This is the outer body of a robotic mower, 4,000 a year; it floats on the chassis as the bumper, outdoors in sun and rain. From the lawn under the middle of the drive axle, with y forward, it must clear wheels of 112 mm radius that reach from x = ±183 to ±230 mm, and rest on four 8 mm balls, whose M5 studs seat against it 9 mm above the balls' centres, at (±124, -22, 231) and (±124, 286, 205); it moves 7 mm back, 3 mm forward and 5 mm sideways round a fixed console of 168 × 96 mm centred on y = 0.8, and at full speed it pushes with 250 N on each of two buffers that face forward at (±34, 427.4, 133), after 2 mm of free travel. It also carries a hatch from y = 74 to 308, about 205 mm wide behind and 171 mm in front, with hinge brackets screwed up at (±103, 256 and 268, 228) and a 10 mm latch at y = 88, and a 10 × 4 mm magnet whose underside is at (0, 335, 183).

Sun, knocks and a curved form with many fixings point to one injection moulding in ASA, which keeps its colour outdoors. The skin is 3.2 mm thick.

A skirt runs round the nose and sides down to 63 mm above the lawn, so low objects push it too. The wheel arches have a radius of 130 mm: 18 mm clear of the tyres, and still 11 mm when the shell is pushed fully back. A lip round the window leaves the asked float to the console and is the last stop.

Inside the nose a cross rib meets the buffers. It is 1.6 mm thick at its lower edge and thickens upward for draft, to about 2.5 mm at the skin. That is thin for 250 N, so two short ribs behind each buffer carry the force on to the nose.

Bosses of 11 mm take M5 inserts for the ball studs, and others hold the brackets, latch and magnet. All of them point down and taper, so the core leaves in one direction without slides.

The part in build123d (millimetres):

```python
"""Shell."""

import math
from functools import cache
from build123d import *

WHEEL_R = 112
AXLE_Z = WHEEL_R
BENCH_Z = (196, 170)
PILOT_S = 2.35
BOSS_S = 6
PIN_DRAFT = 0.6
SKIN, FLOAT, HEM_Z, TAIL_Z = 3.2, (-7, 3), 63, 216.5
FENDER_HEM = [(163, 212, 0), (178, 219.5, 0), (219, 219.5, 8), (228, 227, 0), (228, 212, 0)]  # rear edge of the fender, seen from behind
ROOF = [(-118, 197, -71, 189, 108, 2.5, 0.3, 175, 7, 7, 189),
        (-114.5, 216.5, -69, 196, 108, 2.5, 0.3, 171, 7, 7, 187),
        (-106, 236, -66, 200, 108, 2.5, 0.3, 166, 7, 7, 186),
        (-92, 251, -61, 203, 108, 2.5, 0.4, 162, 7, 8, 186),
        (-72, 258.5, -54, 204, 108, 2.5, 2.2, 164, 8, 12, 187),
        (-42, 262.5, -36, 202, 107, 2, 3.8, 171, 8.5, 17, 189),
        (5, 267.5, 5, 188, 106, 2, 5, 179, 9.5, 22, 196),
        (65, 272, 65, 148, 105, 2, 6.5, 186, 11, 26, 209),
        (130, 274.5, 130, 100, 101, 2.5, 8.5, 190, 14, 29, 222),
        (200, 271, 192, 95, 95, 3, 11, 193, 17, 32, 224),
        (275, 255.5, 243, 95, 88, 4, 12, 195, 21, 36, 225),
        (338, 234, 272, 95, 84, 5, 11, 198, 27, 42, 225),
        (393, 204, 288, 93, 81, 6, 9, 202, 36, 51, 226),
        (431, 164, 296, 90, 79, 8, 5, 207, 48, 63, 226),
        (448, 121, 300, 86, 78, 10, 1.5, 210, 58, 71, 226),
        (453, 86, 302, 78, 78, 10, 0.3, 212, 60, 74, 227)]
SKIRT_X, SKIRT_Y, NOSE_Y = 235, 285, 462
SKIRT_BOW = [(SKIRT_X, 335), (222, 392), (140, 443), (55, NOSE_Y)]  # poles of the bumper's curve in plan
SKIRT_RISE = [(55, 0), (103, 1.2), (109, 4), (117, 15), (121, 32)]  # height, and how far it has drawn in
FENDER_R, FENDER_RISE, FENDER_X, FENDER_EDGE, FENDER_TOE, ARCH_R = 138, 9, 225, 5, 163, 130
BLISTER_AT, BLISTER_LEAN, BLISTER_R, BLISTER_H = (201, 235, 212), 13, 14, 2  # a low swelling on each shoulder
WINDOW_X, WINDOW_R, LIP_Z = 89, 10, 246
HATCH_PLAN = [(102.5, 74, 3), (98, 140, 800), (92, 205, 800), (85.5, 268, 200), (85.5, 308, 2)]
HATCH_GAP = 1.2
HATCH_SWING = 1.5
BRACKET_Z = 228
BRACKET_SCREWS = [(103, 256), (103, 268)]
LATCH_Y = 88
LATCH_Z = 265.3
LATCH_SLEEVE = 16
LATCH_D = 10
LEDGES = [(0, 26, 27), (62, 14, 15), (-62, 14, 15)]  # x, width, reach: for the latch, and for a hatch that is leant on
NOSE_RIB, NOSE_RIB_T = (78, 431, 118), 1.6  # half width, y, lower edge
BUFFER_X = 34
POSTS = [(124, -22, BENCH_Z[0]), (124, 286, BENCH_Z[1])]
BALL_Z = 35
STUD_L = 9
MAGNET_D, MAGNET_T, MAGNET_Y, MAGNET_Z = 10, 4, 335, 183
PANEL_L = 92
PANEL_Y = 0
PANEL_Z = 268.3
CONSOLE_RIM, CONSOLE_Y = 2, PANEL_Y + 0.8  # the fixed console stands out 2 mm round the key panel that it carries, so that the shell stops against the console and never touches the panel


def tan(degrees):
    return math.tan(math.radians(degrees))


def polar(radius, degrees):
    return radius * math.cos(math.radians(degrees)), radius * math.sin(math.radians(degrees))


def both_sides(places):
    return [(side * p[0], *p[1:]) for side in (1, -1) for p in places]


def whole(half):
    """An outline that is symmetric about x = 0, from its right half."""
    return [*half, *((-p[0], *p[1:]) for p in reversed(half) if p[0])]


def rectangle(width, length, radius, x=0, y=0):
    return [(x + i * width / 2, y + j * length / 2, radius) for i, j in ((1, -1), (1, 1), (-1, 1), (-1, -1))]


def corners(points):
    """Each corner of a closed outline with its radius and the directions that lead in and out."""
    spots = [Vector(p[0], p[1]) for p in points]
    for k, p in enumerate(points):
        yield spots[k], p[2] if len(p) > 2 else 0, (spots[k] - spots[k - 1]).normalized(), (spots[(k + 1) % len(spots)] - spots[k]).normalized()


def inset(points, by):
    """An anticlockwise outline moved inward; rounded corners stay concentric."""
    out = []
    for spot, radius, a, b in corners(points):
        spot += Vector(-a.Y - b.Y, a.X + b.X) * (by / (1 + a.dot(b)))
        out.append((spot.X, spot.Y, radius and max(radius - math.copysign(1, a.cross(b).Z) * by, 0.6)))
    return out


def outline(points, plane=Plane.XY):
    """A face from corners (x, y) or (x, y, radius)."""
    ends = []
    for spot, radius, a, b in corners(points):
        half = math.radians(a.get_angle(b)) / 2
        leg = radius * math.tan(half)
        ends.append((spot - a * leg, radius and spot + (b - a).normalized() * (radius / math.cos(half) - radius), spot + b * leg))
    edges = []
    for k, (start, middle, end) in enumerate(ends):
        if isinstance(middle, Vector):
            edges.append(Edge.make_three_point_arc(start, middle, end))
        edges.append(Edge.make_line(end, ends[(k + 1) % len(ends)][0]))
    return plane * Face(Wire(edges))


def level(z):
    return Plane.XY.offset(z)


def drafted(points, z0, z1, draft=0.0):
    """A prism on an outline at z0 that narrows toward z1 by the draft."""
    if not draft:
        return Solid.extrude(outline(points, level(z0)), (0, 0, z1 - z0))
    return Solid.make_loft([outline(p, level(z)).outer_wire() for p, z in ((points, z0), (inset(points, abs(z1 - z0) * tan(draft)), z1))], ruled=True)


def turned(profile):
    """A profile (r, z) turned about z."""
    return Solid.revolve(outline(profile, Plane.XZ), 360, Axis.Z)


def peg(d, z0, z1, draft=0.0, at=(0, 0)):
    """A boss, or the core of a hole: d across at z0, narrowing toward z1 by the draft."""
    return Pos(*at[:2]) * turned([(0, z0), (d / 2, z0), (d / 2 - abs(z1 - z0) * tan(draft), z1), (0, z1)])


def block(x0, x1, y0, y1, z0, z1):
    return Solid.make_box(x1 - x0, y1 - y0, z1 - z0, Plane((x0, y0, z0)))


def rib(a, b, thick, z0, z1, draft=0.5):
    """A rib from a to b, `thick` at z0 and thinner toward z1."""
    way = Vector(*b) - Vector(*a)
    return Pos(*(Vector(*a) + way / 2)) * Rot(0, 0, math.degrees(math.atan2(way.Y, way.X))) * drafted(rectangle(way.length, thick, 0), z0, z1, draft)


def blended(rows, count):
    """Rows at even steps on a smooth curve through the given ones."""
    steps = [math.dist(a[:2], b[:2]) ** 0.5 for a, b in zip(rows, rows[1:])]
    rates = [[(v - u) / h for u, v in zip(a, b)] for a, b, h in zip(rows, rows[1:], steps)]
    slopes = [rates[0], *([(p * k + q * h) / (h + k) for p, q in zip(a, b)] for a, b, h, k in zip(rates, rates[1:], steps, steps[1:])), rates[-1]]
    out = []
    for i in range(count):
        s, k = i * sum(steps) / (count - 1), 0
        while k < len(steps) - 1 and s > steps[k]:
            s, k = s - steps[k], k + 1
        t, h = s / steps[k], steps[k]
        out.append([(1 + 2 * t) * (1 - t) ** 2 * a + t * (1 - t) ** 2 * h * p + t * t * (3 - 2 * t) * b + t * t * (t - 1) * h * q for a, b, p, q in zip(rows[k], rows[k + 1], slopes[k], slopes[k + 1])])
    return out


def roof_section(row, depth):
    """One section of the shell's body, `depth` under its skin: the middle band, a flank on each side, and the foot."""
    cy, cz, fy, fz, band, camber, step, wide, drop, blend, foot = row
    up = Vector(0, cy - fy, cz - fz)
    high, fall = up.length, 2 * camber / band
    edge, valley, corner, base = Vector(band, high - camber), Vector(band + 20, high - camber - step - 20 * fall), Vector(wide, high - drop), Vector(foot, 0)
    down = (base - corner).normalized()
    poles = [edge, edge + Vector(5, -0.75 * step - 5 * fall), valley, corner + (valley - corner).normalized() * blend, corner, corner + down * blend, (corner + down * blend + base) / 2 + Vector(high / 80, 0), base]
    ways = [Vector(1, -fall).normalized(), *((b - a).normalized() for a, b in zip(poles, poles[1:]))]
    poles = [p + Vector(a.Y + b.Y, -a.X - b.X) * (depth / (1 + a.dot(b)) ** 0.85 / 2 ** 0.15) for p, a, b in zip(poles[:-1], ways, ways[1:])] + [base - Vector(depth / abs(down.Y), 0)]
    place = lambda p, side=1: Vector(side * p.X, fy, fz) + up.normalized() * p.Y
    crown = Vector(0, 2 * (high - depth) - poles[0].Y)
    flanks = [Edge.make_bspline([place(p, side) for p in poles][::side], [0] * 4 + [1, 2, 3, 4] + [5] * 4, 3) for side in (1, -1)]
    return Wire([Edge.make_bezier(place(poles[0], -1), place(crown), place(poles[0])), flanks[0], Edge.make_line(place(poles[-1]), place(poles[-1], -1)), flanks[1]])


@cache
def roof(depth):
    return Solid.make_loft([roof_section(row, depth) for row in blended(ROOF, 25)])


def skirt(depth):
    """The bumper band round the nose and sides."""
    def band(z, drawn):
        poles = inset(whole([(SKIRT_X, 100), (SKIRT_X, SKIRT_Y), *SKIRT_BOW]), drawn)
        spots = [Vector(x, y, z) for x, y, _ in poles]
        bow = Edge.make_bspline(spots[1:-1], [0] * 4 + list(range(1, len(spots) - 5)) + [len(spots) - 5] * 4, 3)
        return Wire([Edge.make_line(*spots[:2]), bow, Edge.make_line(*spots[-2:]), Edge.make_line(spots[-1], spots[0])])
    rise = inset([(300, SKIRT_RISE[0][0]), *((-drawn, z) for z, drawn in SKIRT_RISE), (-300, SKIRT_RISE[-1][0])], depth)[1:-1]
    rise[0] = (-depth, SKIRT_RISE[0][0], 0)
    return Solid.make_loft([band(z, -x) for x, z, _ in rise], ruled=True)


def fender(depth):
    """The hood over the right wheel, which runs down into the skirt."""
    def side(plane, radius):
        spot = lambda y, z: plane.intersect(Axis((0, y, z), (1, 0, 0)))
        rim = [spot(y, AXLE_Z + z) for y, z in (polar(radius, a) for a in (150, 120, 90, 62, 38))]
        toe = spot(FENDER_TOE + radius - FENDER_R, 80)
        heel = spot(-radius * math.cos(math.radians(30)), 80)
        return Wire([Edge.make_spline([*rim, toe]), Edge.make_line(toe, heel), Edge.make_line(heel, rim[0])])
    face = Plane(origin=(FENDER_X - depth, 0, 230), z_dir=(1, -0.035, 0.02))
    hood = Solid.make_loft([side(Plane.YZ.offset(150), FENDER_R + FENDER_RISE - depth), side(face, FENDER_R - depth)], ruled=True)
    return hood.fillet(FENDER_EDGE - depth, [hood.faces().sort_by(Axis.X)[-1].edges().sort_by(SortBy.LENGTH)[-1]])


def blister():
    ball = (BLISTER_R ** 2 + BLISTER_H ** 2) / (2 * BLISTER_H)
    cap = (Pos(0, 0, BLISTER_H - ball) * Rot(0, 90, 0) * Solid.make_sphere(ball)) & peg(2 * BLISTER_R + 12, -6, 6)
    return (Pos(*BLISTER_AT) * Rot(0, 90 - BLISTER_LEAN, 0) * Rot(0, 0, 90) * cap).solid()


@cache
def shell_form(depth):
    """The shell as a solid, `depth` under its skin."""
    sides = [fender(depth)] + [blister()] * (depth == 0)
    return roof(depth).fuse(skirt(depth)).fuse(*sides, *(side.mirror(Plane.YZ) for side in sides)).solid()


def below_hem(lift=0.0):
    """All that lies under the shell's lower edge: tail, wheel arch and hem."""
    reach = ARCH_R + lift
    heel = (-math.sqrt(reach ** 2 - (TAIL_Z + lift - AXLE_Z) ** 2), TAIL_Z + lift)
    toe = (polar(reach, 2)[0], AXLE_Z + polar(reach, 2)[1])
    with BuildSketch(Plane.YZ.offset(-300)) as side:
        with BuildLine():
            Polyline(toe, (reach + 1.5, HEM_Z + lift), (520, HEM_Z + lift), (520, 0), (-180, 0), (-180, TAIL_Z + lift), heel)
            ThreePointArc(heel, (0, AXLE_Z + reach), toe)
        make_face()
    fenders = [Solid.extrude(outline([(k * x, z + lift, radius) for x, z, radius in FENDER_HEM], Plane.XZ.offset(180)), (0, 160, 0)) for k in (1, -1)]
    return Solid.extrude(side.sketch.face(), (600, 0, 0)).fuse(*fenders)


def window_plan():
    """The shell's window where it is narrowest; at the foot of its lip it leaves the float round the console."""
    back, ahead = FLOAT
    return inset(rectangle(2 * WINDOW_X, PANEL_L + 2 * CONSOLE_RIM + ahead - back, WINDOW_R, 0, CONSOLE_Y - (back + ahead) / 2), (PANEL_Z - LIP_Z) * tan(0.6))


def hatch_opening():
    """The hole in the shell, longer in front for the edge that swings down."""
    *sides, (x, y, radius) = HATCH_PLAN
    return drafted(inset(whole([*sides, (x, y + HATCH_SWING, radius)]), 0.4 - HATCH_GAP), 228, 290, -0.6)


def stud_seat(post):
    return post[2] + BALL_Z + STUD_L


half, nose, low = NOSE_RIB
root = HATCH_PLAN[0][1] - 3.8
with BuildPart() as inside:
    add(drafted(inset(window_plan(), -2.2), LIP_Z, 290, -0.6))  # lip round the console: the float's last stop
    for x, wide, reach in LEDGES:
        add(drafted(rectangle(wide, reach, 2, x, root + reach / 2), LATCH_Z - SKIN, 290, -1))
    add(peg(LATCH_D + 4.6, LATCH_Z - 1, LATCH_Z - LATCH_SLEEVE, 0.6, (0, LATCH_Y)))
    for post in both_sides(POSTS):
        add(peg(11, stud_seat(post), 280, -0.6, post))
    for at in both_sides(BRACKET_SCREWS):
        add(peg(BOSS_S, BRACKET_Z, 280, -0.6, at))
    add(peg(MAGNET_D + 3.4, MAGNET_Z, 260, -0.6, (0, MAGNET_Y)))
    add(drafted(whole([(half, nose - 14), (half, nose, 3)]), low, 200, -0.6).cut(drafted(whole([(half - NOSE_RIB_T, nose - 20), (half - NOSE_RIB_T, nose - NOSE_RIB_T, 1.4)]), low - 1, 201, 0.6)))
    add([rib((x, nose - 0.5), (x, NOSE_Y), NOSE_RIB_T, low, 200, -0.6) for x, in both_sides([(BUFFER_X - 5,), (BUFFER_X + 5,)])])  # they back the rib where the buffers meet it
    add([Pos(*post[:2]) * turned([(0, z), (3, z), (3, z + 9), (2.6, z + 9), (2.2, z + 45), (0, z + 45)]) for post in both_sides(POSTS) for z in [stud_seat(post)]], mode=Mode.SUBTRACT)  # for M5 inserts
    add([peg(PILOT_S, BRACKET_Z, 270, PIN_DRAFT, at) for at in both_sides(BRACKET_SCREWS)], mode=Mode.SUBTRACT)
    add([peg(MAGNET_D + 0.1, MAGNET_Z, MAGNET_Z + MAGNET_T, 0, (0, MAGNET_Y)), peg(MAGNET_D - 0.8, MAGNET_Z, 260, PIN_DRAFT, (0, MAGNET_Y))], mode=Mode.SUBTRACT)
    add(shell_form(SKIN / 2), mode=Mode.INTERSECT)
with BuildPart() as shell:
    add(shell_form(0))
    add(below_hem(), mode=Mode.SUBTRACT)
    add(shell_form(SKIN), mode=Mode.SUBTRACT)
    add(inside.part)
    add(drafted(window_plan(), PANEL_Z, 240, -0.6).fuse(drafted(window_plan(), PANEL_Z, 290, -0.6)), mode=Mode.SUBTRACT)
    add(hatch_opening().cut(block(-80, 80, 60, LATCH_Y + 12, 220, LATCH_Z)), mode=Mode.SUBTRACT)
    add([peg(LATCH_D, LATCH_Z - SKIN / 2, z, -0.5, (0, LATCH_Y)) for z in (LATCH_Z + 1, LATCH_Z - LATCH_SLEEVE - 1)], mode=Mode.SUBTRACT)

result = shell.part
```
